- Joins a gearbox to the drive block of a linear axis, in line, around a shaft coupling.
- Datum: the block's face, on the shaft's axis.
- Block: recess 64 mm in diameter, 3.5 mm deep; four M6 threads at (±29, ±29) mm.
- Coupling: 55 mm in diameter, from 8 to 86 mm. Its two halves are tightened before they are plugged together.
- Gearbox: 90 mm square flange, pilot 80 x 3 mm, four 6.6 mm holes on a 100 mm circle at 45 degrees. Its shaft's shoulder stands 6 mm out of its face and meets the coupling at 86 mm.
- Loads: 43 N m, 60 at peak, plus the overhanging gearbox and motor.
- Dust must stay out. Quantity: 300 a year.

The coupling ends at 86 mm and the gearbox's shoulder adds 6, so the housing is 92 mm long. At 300 a year I mill it from solid 6061-T6; a casting would still need both fits machined.

- A 63.97 mm spigot centres it on the block, and an 80 mm recess takes the gearbox. They keep the two shafts in line.
- A 57 mm bore clears the coupling by 1 mm. The halves are tightened beforehand, so the wall needs no window for dust to enter.
- Both flanges are 12 mm thick: 80 mm square at the block, 90 at the gearbox, the latter tapped M6.
- The waist is 70 mm square. Its corners are notched for the block screws' heads, and holes in the gearbox flange let the driver through. These holes run 2.3 mm into the 80 mm recess, where a 0.5 mm gap behind the gearbox's pilot leads on to the bore: left open, they would let dust in from the notches. I close them with four rubber blanking plugs for 6.6 mm holes, 1200 a year. They are pushed in from the notches once the block screws are tight, and reach at most 8.5 mm in, to stay below the recess's floor. Dust-tightness is still to be tested with the plugs in.
- The notches leave only 2 mm of wall at their deepest. The 6.5 mm sides carry the load.
- At 60 N m each block screw holds 60 / (4 x 0.041) = 366 N.

The model, in build123d:

```python
"""Coupling housing."""

from math import cos, radians, sin
from typing import NamedTuple
from build123d import *

def four(a, b):
    return [(i * a, j * b) for i in (-1, 1) for j in (-1, 1)]


def pair(a, b):
    return [(-a, b), (a, b)]


def ring(circle, count, first=0):
    return [(circle / 2 * cos(radians(first + 360 * k / count)), circle / 2 * sin(radians(first + 360 * k / count))) for k in range(count)]


PITCH = {3: 0.5, 4: 0.7, 5: 0.8, 6: 1.0, 8: 1.25, 10: 1.5}
CORE = {3: 2.5, 4: 3.3, 5: 4.2, 6: 5.0, 8: 6.8, 10: 8.5}
CLEARANCE = {3: 3.4, 4: 4.5, 5: 5.5, 6: 6.6, 8: 9.0, 10: 11.0}
COUNTERBORE = {3: 6.5, 4: 8.0, 5: 9.5, 6: 11.0, 8: 14.0, 10: 18.0}
LEAD = 0.5  # lead-in chamfer on bores, pilots and shaft ends
SLIP = 0.03  # play of a pilot or a hub, taken off the shaft
WAYS = {"+X": (1, 0, 0), "-X": (-1, 0, 0), "+Y": (0, 1, 0), "-Y": (0, -1, 0), "+Z": (0, 0, 1), "-Z": (0, 0, -1)}


class Holes(NamedTuple):
    """Like holes in one face: the way that it looks, its level, and the other two coordinates of each hole."""
    kind: str
    side: str
    level: float
    spots: list
    d: float
    depth: float
    through: bool = False
    sink: tuple = (0, 0)

    def mouths(self):
        k = "XYZ".index(self.side[1])
        return [Vector(*spot[:k], self.level, *spot[k:]) for spot in self.spots]

    def places(self, out=0):
        way = Vector(WAYS[self.side])
        return [Plane(mouth + way * out, z_dir=way).location for mouth in self.mouths()]

    def drilled(self):
        return self.depth + (0 if self.through else {"tap": 3 * PITCH.get(self.d, 0), "ream": 0.5, "drill": 0}[self.kind])


def clear(side, level, spots, screw, depth, sink=0):
    return Holes("drill", side, level, spots, CLEARANCE[screw], depth, True, (COUNTERBORE[screw], sink) if sink else (0, 0))


def tapped(side, level, spots, screw, depth, through=False):
    return Holes("tap", side, level, spots, screw, depth, through)


HOUSING_PILOT, PILOT_LENGTH, PILOT_DEPTH = 64, 3, 3.5
HOUSING_SPOTS = four(29, 29)
HOUSING_LENGTH, HOUSING_FLANGE, HOUSING_FOOT, FOOT_CORNER, HOUSING_BORE = 92, 12, 80, 5, 57
WAIST, NOTCH, NOTCH_RADIUS, NOTCH_FILLET, WAIST_CHAMFER, CHAMFER_RUN = 70, 21, 3, 2, 3, 58
FRAME_90, FRAME_CIRCLE, OUTPUT_PILOT, OUTPUT_SPOTS = 90, 120, 80, ring(100, 4, 45)  # size 90 gearbox flange
HOUSING_BOLTS = clear("+Z", HOUSING_FLANGE, HOUSING_SPOTS, 6, HOUSING_FLANGE)
HOUSING_ACCESS = clear("+Z", HOUSING_LENGTH, HOUSING_SPOTS, 6, HOUSING_FLANGE)  # for the driver; then closed from the notches with rubber plugs, which are not drawn
HOUSING_THREADS = tapped("+Z", HOUSING_LENGTH, OUTPUT_SPOTS, 6, HOUSING_FLANGE, True)
UP, DOWN = (Align.CENTER, Align.CENTER, Align.MIN), (Align.CENTER, Align.CENTER, Align.MAX)
CUT = Mode.SUBTRACT


def bore(*sets):
    """Cuts each set of holes into the piece that is being built."""
    for h in sets:
        with Locations(*h.places()):
            Cylinder(h.d / 2, h.depth, align=DOWN, mode=CUT)
            if h.drilled() > h.depth:
                Cylinder((CORE[h.d] if h.kind == "tap" else h.d - 0.2) / 2, h.drilled(), align=DOWN, mode=CUT)
            if h.sink[1]:
                Cylinder(h.sink[0] / 2, h.sink[1], align=DOWN, mode=CUT)
            if h.kind == "ream":
                Cone(h.d / 2, h.d / 2 + LEAD, LEAD, align=DOWN, mode=CUT)


def contour(steps, inside=False, lead=LEAD):
    """Points (r, z) along stepped diameters (d, from, to), with a chamfer on each edge that stands out."""
    points, sign = [], -1 if inside else 1
    for k, (d, start, end) in enumerate(steps):
        drops = [sign * (d - steps[n][0]) / 2 if 0 <= n < len(steps) else 2 * lead for n in (k - 1, k + 1)]
        a, b = (lead if drop >= 2 * lead else 0.3 if drop > 0.6 else 0 for drop in drops)
        points += [(d / 2 - sign * a, start)] * bool(a) + [(d / 2, start + a), (d / 2, end - b)] + [(d / 2 - sign * b, end)] * bool(b)
    return points


def section(outside, inside=()):
    """Half the section of a turned piece; what is not bored reaches the axis."""
    inside = list(inside) or [(0, outside[0][1]), (0, outside[-1][1])]
    with BuildSketch(Plane.XZ) as half:
        Polygon(*outside, *inside[::-1], align=None)
    return half.sketch


def slab(width, y0, y1, corner):
    with BuildSketch() as plan:
        with Locations((0, (y0 + y1) / 2)):
            Rectangle(width, y1 - y0)
        chamfer(plan.vertices(), corner)
    return plan.sketch


def square_90():
    with BuildSketch() as plan:
        Rectangle(FRAME_90, FRAME_90)
        Circle(FRAME_CIRCLE / 2, mode=Mode.INTERSECT)
    return plan.sketch


span = HOUSING_LENGTH - 2 * HOUSING_FLANGE
with BuildPart() as notch:  # clears a screw head in each corner of the waist
    with BuildSketch(Plane.YZ.offset(NOTCH)):
        with Locations((NOTCH, HOUSING_LENGTH / 2)):
            RectangleRounded(WAIST, span, NOTCH_RADIUS, align=(Align.MIN, Align.CENTER))
    extrude(amount=WAIST / 2)
    fillet(notch.edges().group_by(Axis.X)[0], NOTCH_FILLET)
with BuildPart() as bevel:
    with BuildSketch(Plane.YZ.offset(WAIST / 2)):
        with Locations(*pair(NOTCH + 1, HOUSING_LENGTH / 2)):
            SlotCenterToCenter(CHAMFER_RUN, 2 * (WAIST_CHAMFER + 1), rotation=90)
    extrude(amount=-WAIST_CHAMFER - 0.9, taper=45)
with BuildPart() as housing:
    extrude(slab(HOUSING_FOOT, -HOUSING_FOOT / 2, HOUSING_FOOT / 2, FOOT_CORNER), HOUSING_FLANGE)
    Box(WAIST, WAIST, HOUSING_LENGTH, align=UP)
    extrude(Plane.XY.offset(HOUSING_LENGTH) * square_90(), -HOUSING_FLANGE)
    revolve(section(contour([(HOUSING_PILOT - SLIP, -PILOT_LENGTH, 1)])), Axis.Z)
    with PolarLocations(0, 4):
        add(notch.part, mode=CUT)
        add(bevel.part, mode=CUT)
    recess = HOUSING_LENGTH - PILOT_DEPTH
    revolve(section([(HOUSING_BORE / 2, -PILOT_LENGTH), (HOUSING_BORE / 2, recess), (OUTPUT_PILOT / 2, recess),
                     *contour([(OUTPUT_PILOT, recess, HOUSING_LENGTH)], True)[2:]]), Axis.Z, mode=CUT)
    bore(HOUSING_BOLTS, HOUSING_ACCESS, HOUSING_THREADS)

result = housing.part
```
